This is the body of a closed mains cabinet that stands inside a workbench.

- Datum: middle of its underside, x right, y to the rear.
- It stands on a floor plate with 4.5 mm holes at (±110, ±45), screwed from below with M4.
- The front lid is 300 wide, 400 high and 54 mm deep, of 1.5 mm sheet. Its front face is at y −70 and its sides lap over the body. M4 screws enter at y −27, heights 60 and 340.
- On the back: a 286 mm mounting rail at height 200, fixed at x ±137 with M4. It carries 1.5 kg of units up to 115 mm deep.
- Also in the back: a mains inlet, cut-out 27.5 × 47.5 mm, at x −112, height 303, with M3 screws 20 mm to each side. One M4 earth stud.
- Ten M16 cable glands, their nuts 22 mm across flats; cables come from above.
- Room: 330 × 170 × 450 mm.
- Twelve a year.

With the lid only 54 mm deep, the body needs its own sides; the wiring then stays in place when the lid comes off. I fold floor, roof and both sides from the back, in one blank of 1.5 mm 5052. The load is only 15 N, so the sheet is chosen for folding and for holding pressed-in nuts.

The body is 296 mm wide, 400 mm high and 136.5 mm deep. The lid is 297 mm wide between its two 1.5 mm sides; on a body of that width it would have no play and jam on the least error in folding. So I leave it 0.5 mm on each side, and the screws draw the lid's sides in. The front is open, so every unit can be reached.

The folds leave a seam 2.5 mm wide open between each side and the roof, and between each side and the floor. A loose strand of wire could get through the upper ones to the mains, so all four are filled with sealant, wiped flush, before the units go in. I take MS polymer, not silicone, whose vapour can foul relay contacts. The sides end 1.5 mm behind the front edges of roof and floor, to clear the lid's folds. The sealant runs on to those edges; otherwise a hole of about 2 × 3.5 mm would stay behind each corner of the lid. The model shows the seams without sealant.

Nobody can hold a nut behind the lid screws or on the floor once the cabinet is filled. Eight 5.4 mm holes therefore take captive M4 nuts, four in the floor and four in the sides.

The glands go in one row across the roof, 16.3 mm holes at 28 mm pitch. A 22 mm nut is 25.4 mm over its corners, so neighbours clear each other at any angle. The back has the inlet's cut-out and 4.5 mm holes for the rail and the earth stud.

The part in FreeCAD (millimetres):

```python
"""Cabinet chassis."""

import math

import FreeCAD as App
import Part
from FreeCAD import Vector

UP = Vector(0, 0, 1)
RIGHT = Vector(1, 0, 0)
LEFT = Vector(-1, 0, 0)
REAR = Vector(0, 1, 0)
FRONT = Vector(0, -1, 0)
SIDES = (-1, 1)


def grid(dx, dy, x=0, y=0):
    """Four points, dx by dy apart, about (x, y)."""
    return [(x + i * dx / 2, y + j * dy / 2) for i in SIDES for j in SIDES]


CLEAR = {3: 3.4, 4: 4.5, 5: 5.5, 6: 6.6, 8: 9}
BOX_T = 1.5
CLINCH_HOLE = 5.4
CABINET = (300, 140, 400)
CABINET_HAT_Z = 200
CABINET_HAT_SCREWS = (-137, 137)
LID_SCREWS = (43, 280)
LID_PLAY = 0.5  # between the body and each side of the lid
GLANDS, GLAND_D = [(-126 + 28 * k, 20) for k in range(10)], 16
CABINET_EARTH = (-60, 305)
INLET_AT = (-112, 303)
INLET_CUT = (27.5, 47.5)
INLET_SCREWS = 40


def drill(points, way, d, depth):
    """Cutters for holes that start at the points and run along way."""
    return [Part.makeCylinder(d / 2, depth, point, way) for point in points]


def flange(start, end, normal, t, height):
    """A flange folded square up along normal from the edge start-end of a sheet wall that lies to its left,
    with an inside radius of t. Height is an outside size."""
    out = (end - start).normalize().cross(normal)

    def at(u, v):
        return start + out * u + normal * v

    c = math.sqrt(0.5)
    section = Part.Wire([
        Part.Arc(at(0, 0), at(2 * t * c, 2 * t * (1 - c)), at(2 * t, 2 * t)).toShape(),
        Part.makeLine(at(2 * t, 2 * t), at(2 * t, height)),
        Part.makeLine(at(2 * t, height), at(t, height)),
        Part.makeLine(at(t, height), at(t, 2 * t)),
        Part.Arc(at(t, 2 * t), at(t * c, t * (2 - c)), at(0, t)).toShape(),
        Part.makeLine(at(0, t), at(0, 0)),
    ])
    return Part.Face(section).extrude(end - start)


def box_feet(size):
    return grid(size[0] - 80, size[1] - 50)


def inside_back(size, points):
    return [Vector(x, size[1] / 2 - 2 * BOX_T, z) for x, z in points]


LID_HOLES = [(Vector(x, LID_SCREWS[0] - CABINET[1] / 2, z), RIGHT if x > 0 else LEFT)
             for x, z in grid(CABINET[0], LID_SCREWS[1], 0, CABINET[2] / 2)]


def chassis(size, screws):
    """Floor, back, roof and sides of a box whose cover is a shallow lid."""
    (width, depth, height), t, play = size, BOX_T, LID_PLAY
    x, front, back = width / 2 - 3 * t - play, -depth / 2 + t + 0.5, depth / 2 - t
    low, high = 2 * t, height - 2 * t
    floor = Part.makeBox(2 * x, back - 2 * t - front, t, Vector(-x, front, 0))
    wall = flange(Vector(x, back - 2 * t, 0), Vector(-x, back - 2 * t, 0), UP, t, high)
    roof = flange(Vector(x, back, high), Vector(-x, back, high), FRONT, t, back - front)
    # sealant fills the sides' seams with roof and floor
    right = flange(Vector(x, back, low + 0.5), Vector(x, back, high - 0.5), FRONT, t, back - front - t)
    left = flange(Vector(-x, back, high - 0.5), Vector(-x, back, low + 0.5), FRONT, t, back - front - t)
    body = floor.multiFuse([wall, roof, right, left]).removeSplitter()

    holes = drill([Vector(i, j, 0) for i, j in box_feet(size)], UP, CLINCH_HOLE, t)
    for point, way in screws:
        holes += drill([point - way * (2 * t + play)], way, CLINCH_HOLE, t)
    return body.cut(holes)


box = chassis(CABINET, LID_HOLES)
cutters = drill(inside_back(CABINET, [(x, CABINET_HAT_Z) for x in CABINET_HAT_SCREWS] + [CABINET_EARTH]), REAR, CLEAR[4], BOX_T)
cutters += drill([Vector(x, y, CABINET[2] - BOX_T) for x, y in GLANDS], UP, GLAND_D + 0.3, BOX_T)

# IEC 60320 C14 inlet
corner = inside_back(CABINET, [(INLET_AT[0] - INLET_CUT[0] / 2, INLET_AT[1] - INLET_CUT[1] / 2)])[0]
inlet = Part.makeBox(INLET_CUT[0], BOX_T, INLET_CUT[1], corner)
cutters.append(inlet.makeFillet(1, [e for e in inlet.Edges if abs(e.Length - BOX_T) < 1e-6]))
INLET_HOLES = [(INLET_AT[0] + s * INLET_SCREWS / 2, INLET_AT[1]) for s in SIDES]
cutters += drill(inside_back(CABINET, INLET_HOLES), REAR, CLEAR[3], BOX_T)

result = box.cut(cutters)
Part.show(result)
```
